Four wires run through the hollow steel shaft of a robot joint, two of up to 3 mm and two of 1 mm. Side by side they take up to 8.5 mm. As the joint turns, up to 360° each way, they twist and rub on the shaft's mouth. Protect them there.

The shaft's bore is 16 mm with a 0.3 mm broken edge. At one end the shaft is only 20 mm across outside, and a nut has to pass over that end, though your part may go in after the nut. The same part should serve both ends. It is pushed in by hand from outside, must stay put while wires are drawn through, and carries no other load. The joint may be greasy inside and runs at 0 to 40 °C. Each arm has six of these mouths, so we need 6,000 a year.

A soft, smooth lining is enough here, so I mould it in TPE. It must be a copolyester grade, as the common styrenic ones swell and soften in grease. At 6,000 a year a small injection mould is justified, and the part needs neither screw nor glue.

The bore is 13 mm, which leaves the 8.5 mm row of wires room to twist. Its outer mouth is bevelled by 0.7 mm so that no sharp corner meets them. The head is 19 mm across and 1.5 mm thick. It covers the steel edge, yet stays inside the 20 mm end of the shaft.

The shank reaches 4 mm into the bore. Its tip is 15.8 mm across and finds the hole easily. Behind that, a barb of 16.6 mm is squeezed by 0.6 mm and resists being pulled out. The rest of the shank is 16.1 mm, a light press that stops it rattling.

The model, in CadQuery:

```python
"""Heavy cable bush."""

import cadquery as cq

EDGE = 0.3
HEAVY_BORE = 16


def cable_bush(tail_bore):
    """Lines a mouth of the output shaft, in which its barb holds it; z = 0 under its head."""
    bore = tail_bore - 1.6 if tail_bore < 10 else tail_bore - 3
    r, inner, head = tail_bore / 2, bore / 2, (tail_bore + 3) / 2
    return (
        cq.Workplane("XZ")
        .polyline([
            (inner, -4), (r - 0.1, -4), (r + 0.3, -2.8), (r + 0.3, -2.4), (r + 0.05, -2.1), (r + 0.05, 0),
            (head, 0), (head, 1.5 - EDGE), (head - EDGE, 1.5),
            (inner + 0.7, 1.5), (inner, 1.5 - 0.7),
        ])
        .close()
        .revolve(360, (0, 0), (0, 1))
    )


result = cable_bush(HEAVY_BORE)
```
